We need the left outer skin of a benchtop chiller, removable for service, which lets out up to 150 m³/h of warm air from the refrigeration bay and keeps fingers out. From the middle of the base's lower left edge, the frames' faces lie at y ±207.3 mm, flush with the base's side; the deck's skirt hangs 1.7 outboard, down to 486 up, with M4 screws through it at y ±196, 494.5 up; and M4 fixing points under the base lie 12.1 inboard at y 0 and ±125. Feet 28 across and 25 high stand 29.1 inboard at y ±174, and fascia and grille, fronts at y −220, end 18.8 and 19.3 inboard; the panel carries no load, and 1,500 are made a year without panel dies.

With no panel dies, the skin is laser-cut from 1.2 mm DC01, folded and powder-coated. In the 1.7 mm behind the skirt, that sheet leaves 0.5 for paint and the folds' tolerance.

Its top reaches 12.5 mm up behind the skirt. Two open slots, 5.5 wide, let it slide up past the deck's screws. At the foot, a flange 19.5 wide turns under the base and takes three screws from below; it is cut out at least 1.5 mm clear of the feet.

Both ends fold into posts 19.5 wide and 11.5 deep. They stiffen the upright edges, meet the fascia with a 0.5 mm gap and stop 1.2 short of the frames.

The 320 slots are 4 × 30 mm, too narrow for a finger. At 117 mm² each they open 0.037 m², so on average the air leaves at no more than 0.042 / 0.037 = 1.1 m/s.

CAD program (CadQuery, mm):

```python
"""Left panel, drawn with its outside toward +X: turned half round about Z, it stands on the left.

Its origin then lies 1.2 outboard of the middle of the base's lower left edge, and 1.2 below it.
"""

import cadquery as cq

T = 1.2  # panels, frames, deck and tank; inside bend radius one thickness
BEND = 2 * T
CLEAR = {3: 3.4, 4: 4.8, 5: 5.5}
WIDTH = 230
SKIRT_PLAY = 0.5  # for the side panels' paint and the folds' tolerance
BODY_X, BODY_Y = WIDTH / 2 - T - SKIRT_PLAY, 220
FOOT_X = 83
FOOT_Y = 174
FOOT_D = 28
FOOT_H = 25
FRAME_X = BODY_X - T
POST_W, POST_D, POST_FOOT = 19.5, 11.5, 26.5
POST_X = BODY_X - POST_W
SIDE_TOP = 523.5  # behind the skirt
SLOT_W, SLOT_L = 4, 30
SIDE_VENT = (40, 267, 8, 34, 321)  # columns, width over them, rows, row pitch, top
SKIRT_SCREW_Y = 196
SKIRT_SCREW_Z = 519.5
SIDE_SCREW_X = 100
SIDE_SCREW_PITCH = 125
SIDES = (1, -1)


def block(x0, x1, y, z0, z1):
    """A box from -y to y, between the given x and z."""
    return cq.Workplane("XY", origin=(x0, 0, z0)).box(x1 - x0, 2 * y, z1 - z0, centered=(False, True, False))


def vent(columns, width, rows, pitch, top):
    middle = top - ((rows - 1) * pitch + SLOT_L) / 2
    return (
        cq.Workplane("YZ", origin=(FRAME_X, 0, middle))
        .rarray(width / (columns - 1), pitch, columns, rows)
        .slot2D(SLOT_L, SLOT_W, 90)
        .extrude(T)
    )


def make_left_panel():
    lip_y = BODY_Y - POST_D
    bottom = FOOT_H - T

    # the side with its folded posts and lips
    wall = block(POST_X, BODY_X, BODY_Y, POST_FOOT, SIDE_TOP).edges("|Z").fillet(BEND)
    inside = block(POST_X + T, FRAME_X, BODY_Y - T, POST_FOOT, SIDE_TOP).edges("|Z").fillet(T)
    wall = wall.cut(inside).cut(block(POST_X, POST_X + T, lip_y, POST_FOOT, SIDE_TOP))

    # the bottom flange and its bend
    flange = (
        block(POST_X, BODY_X, BODY_Y - BEND, bottom, POST_FOOT)
        .edges("|Y").edges(">X").edges("<Z").fillet(BEND)
    )
    above = (
        block(POST_X, FRAME_X, BODY_Y - BEND, FOOT_H, POST_FOOT)
        .edges("|Y").edges(">X").edges("<Z").fillet(T)
    )
    flange = flange.cut(above).union(block(POST_X, BODY_X - BEND, BODY_Y, bottom, FOOT_H))

    feet = (
        cq.Workplane("XY", origin=(0, 0, bottom))
        .pushPoints([(FOOT_X, end * FOOT_Y) for end in SIDES])
        .rect(FOOT_D + 3, FOOT_D + 4)
        .extrude(T)
        .edges("|Z").fillet(6)
    )
    skirt_slots = (
        cq.Workplane("YZ", origin=(FRAME_X, 0, 0))
        .pushPoints([(end * SKIRT_SCREW_Y, SKIRT_SCREW_Z + 5) for end in SIDES])
        .rect(5.5, 16)
        .extrude(T)
        .edges("|X").fillet(2)
    )
    screws = (
        cq.Workplane("XY", origin=(0, 0, bottom))
        .pushPoints([(SIDE_SCREW_X, k * SIDE_SCREW_PITCH) for k in (-1, 0, 1)])
        .circle(CLEAR[4] / 2)
        .extrude(T)
    )

    panel = (
        wall.union(flange)
        .cut(feet)  # round the feet
        .cut(skirt_slots)  # slips up round the deck's screws
        .cut(screws)
        .cut(vent(*SIDE_VENT))
    )
    return panel.translate((-BODY_X, 0, -bottom))


result = make_left_panel()
```
